- Links a hand lever to a box door and keeps a springy pull of at least 100 N on the door's seal, outdoors.
- Positions from the lever's pivot, latch shut: X away from the box, Z toward the door.
- Lever: 24.6 mm wide over its ears; a 2.7 mm hole in each ear at X 0, Z -13.8; the pulled wire sits at Z -13.5. The pivot rivet's heads are 28 mm over.
- Door: a ridge 22 mm wide and 3.3 mm high stands on a rim face at Z 17.5. Its inner side is at X -5.1, and the loop hooks behind it.
- The rim's edge is at X -2.5; pass outside it.
- The pull must hold the lever shut, and rises to about 215 N as the lever passes dead centre.
- 40,000 a year, put on by hand without tools.

The link has to be its own spring, so it is one piece of 2 mm stainless spring wire, formed on a wire bender with a single 3.5 mm bend radius.

The legs are 31 mm apart on centre, which leaves 0.5 mm beside each rivet head. Their ends turn in 8 mm and hook into the lever's holes, so the loop can be sprung on.

From the lever the legs lean out to about X 2.2, round the rim, then turn in to the ridge. That corner stands 7.6 mm off the line of pull and opens under load, which gives the spring. It is bent a little further than it sits, for preload.

At 215 N the corner sees 107.5 × 7.6 / 0.785 ≈ 1,040 MPa, close to the wire's limit, so the preload can't go much higher. The line of pull passes 2.5 mm inside the pivot and keeps the lever shut.

The model, in OpenSCAD:

```openscad
// Latch loop, drawn with the latch shut. X is measured from the box's middle and Z from the door's seam, so the lever's pivot lies at PIVOT (X, Z), not at the origin.

$fn = 96;

WIDTH = 270;
DOOR_RIM = 10;
PIVOT = [137.5, -7.5];
RIDGE_T = 2.6;
LEVER_CRANK = 13.5;
WIRE_D = 2;
LOOP_W = 31;
LOOP_R = 3.5;
LOOP_BOW = 140;
LOOP_END = 8;
CATCH = [WIDTH / 2 - RIDGE_T - WIRE_D / 2, DOOR_RIM + WIRE_D / 2];
EYE = [PIVOT[0], PIVOT[1] - LEVER_CRANK];  // lies 18 degrees past dead centre
eps = 0.01;

function unit(v) = v / norm(v);

// The loop's path from one hooked end to the other. The bow in its legs is the latch's spring.
function loop_corners() =
    let (
        y = LOOP_W / 2,
        half = [
            [EYE[0], y - LOOP_END, EYE[1]],
            [EYE[0], y, EYE[1]],
            [LOOP_BOW, y, CATCH[1]],
            [CATCH[0], y, CATCH[1]]
        ]
    )
    concat(half, [for (i = [3:-1:0]) [half[i][0], -half[i][1], half[i][2]]]);

// Angle between the two legs that meet at corner i
function corner_angle(p, i) = acos(unit(p[i - 1] - p[i]) * unit(p[i + 1] - p[i]));

// Length that the bend at corner i takes from each leg; the free ends lose nothing
function setback(p, i) =
    i == 0 || i == len(p) - 1 ? 0 : LOOP_R / tan(corner_angle(p, i) / 2);

// Straight wire between corners i and i + 1, running eps into the bends
module leg(p, i) {
    d = unit(p[i + 1] - p[i]);
    start = i == 0 ? 0 : setback(p, i) - eps;
    end = i == len(p) - 2 ? 0 : setback(p, i + 1) - eps;
    translate(p[i] + d * start)
        rotate([0, acos(d[2]), atan2(d[1], d[0])])
            cylinder(d = WIRE_D, h = norm(p[i + 1] - p[i]) - start - end);
}

// Bent wire at corner i
module bend(p, i) {
    u = unit(p[i - 1] - p[i]);
    v = unit(p[i + 1] - p[i]);
    a = corner_angle(p, i);
    centre = p[i] + unit(u + v) * LOOP_R / sin(a / 2);
    x = unit(p[i] + u * setback(p, i) - centre);
    y = -u;
    z = cross(x, y);
    multmatrix([
        [x[0], y[0], z[0], centre[0]],
        [x[1], y[1], z[1], centre[1]],
        [x[2], y[2], z[2], centre[2]],
        [0, 0, 0, 1]
    ])
        rotate_extrude(angle = 180 - a)
            translate([LOOP_R, 0])
                circle(d = WIRE_D);
}

module loop() {
    path = loop_corners();
    union() {
        for (i = [0:len(path) - 2]) leg(path, i);
        for (i = [1:len(path) - 2]) bend(path, i);
    }
}

loop();
```
